At the tip of an electric cylinder, the load is screwed on by an M45x3 thread with a locknut and needs 55 mm of male thread. The part joins a hollow steel rod, 80 mm outside, whose end face is the datum: inside it are a 62 mm bore, 12 mm deep, and then M60x2 down to 42 mm. It carries 60 kN, push or pull, must be tightened with 700 N m although the rod's chrome may not be gripped, and has to pass through an 80 mm bush and wiper at assembly. It may stand at most 100 mm out of the rod; 200 a year, in factory air.

Push runs through the shoulder, pull through the preloaded thread. The smallest section on the way is the stud's 40.6 mm relief: 60,000 / 1,295 = 46 MPa. Tempered 42CrMo4 leaves room for shock and for the locknut's clamp. The part is turned from bar and nickel plated.

The stud is 70 mm long with 64 mm of thread. The collar has the rod's own 80 mm diameter, so bush and wiper slide over both. Four slots, 8 mm wide and 4 deep along its 20 mm, take a pronged socket: 700 N m puts about 4.6 kN on each flank of 76 mm² (3.8 high, as the collar is round), or 61 MPa. They also hold the rod while the locknut is tightened. At assembly, plastic slips fill them while the wiper passes, as their edges could nick its lip.

Inside the rod, an 11 mm pilot of 61.94 mm centres the part before the M60x2 thread begins. A 25 mm hole, 40 deep, takes out weight where the section is far stronger than needed.

The part in OpenSCAD (millimetres):

```openscad
// Rod end. z = 0 is the shoulder that meets the rod. +Z runs into the rod.
// The slots take the tightening torque, and hold the rod against the load's locknut.

$fn = 192;
eps = 0.01;

EDGE = 0.5;
THREAD_START = 1.5;
FIT = 0.06;
DRILL_POINT = 140;
STUD_D = 45;
STUD_L = 70;
STUD_RELIEF_D = 40.6;
STUD_RELIEF_L = 6;
STUD_CHAMFER = 2;
COLLAR_H = 20;
SPANNER_W = 8;
SPANNER_DEPTH = 4;
SPANNER_SLOTS = 4;
ROD_D = 80;
RELIEF_L = 4;
RELIEF_DROP = 3;
END_PILOT_D = 62;
END_PILOT_L = 12;
END_THREAD = 60;
END_L = 40;
END_BORE = 25;  // lightening bore
END_BORE_DEPTH = 40;

// A corner (diameter, z) as a point (radius, z).
function corner(p) = [p[0] / 2, p[1]];

// The point at a distance from a, on the way to b.
function along(a, b, distance) = a + (b - a) * distance / norm(b - a);

// The corners (diameter, z) of a turned outline; a third number chamfers that corner.
function broken(points) = [
    for (k = [0 : len(points) - 1])
        let (
            n = len(points),
            p = corner(points[k]),
            before = corner(points[(k + n - 1) % n]),
            after = corner(points[(k + 1) % n])
        )
        each len(points[k]) < 3
            ? [p]
            : [along(p, before, points[k][2]), along(p, after, points[k][2])]
];

// Height of a drill's point.
function point_of(d, angle = DRILL_POINT) = d / 2 / tan(angle / 2);

// Solid of revolution about Z, from corners (diameter, z).
module turned(points) {
    rotate_extrude()
        polygon(broken(points));
}

// Drilled down from z = 0.
module drilled_hole(d, depth, angle = DRILL_POINT) {
    turned([[0, eps], [d, eps], [d, -depth], [0, -depth - point_of(d, angle)]]);
}

module spanner_slots() {
    for (k = [0 : SPANNER_SLOTS - 1])
        rotate([0, 0, k * 360 / SPANNER_SLOTS])
            translate([ROD_D / 2, 0, -COLLAR_H / 2])
                cube([2 * SPANNER_DEPTH, SPANNER_W, COLLAR_H + 2 * eps], center = true);
}

ROD_END_OUTSIDE = [
    [STUD_D, -COLLAR_H - STUD_L, STUD_CHAMFER],
    [STUD_D, -COLLAR_H - STUD_RELIEF_L],
    [STUD_RELIEF_D, -COLLAR_H - STUD_RELIEF_L],
    [STUD_RELIEF_D, -COLLAR_H],
    [ROD_D, -COLLAR_H, EDGE],
    [ROD_D, 0, EDGE],
    [END_PILOT_D - FIT, 0],
    [END_PILOT_D - FIT, END_PILOT_L - 1, EDGE],
    [END_THREAD - RELIEF_DROP, END_PILOT_L - 1],
    [END_THREAD - RELIEF_DROP, END_PILOT_L - 1 + RELIEF_L],
    [END_THREAD, END_PILOT_L - 1 + RELIEF_L],
    [END_THREAD, END_L, THREAD_START]
];

difference() {
    turned([[0, -COLLAR_H - STUD_L], each ROD_END_OUTSIDE, [0, END_L]]);
    translate([0, 0, END_L])
        drilled_hole(END_BORE, END_BORE_DEPTH);
    spanner_slots();
}
```
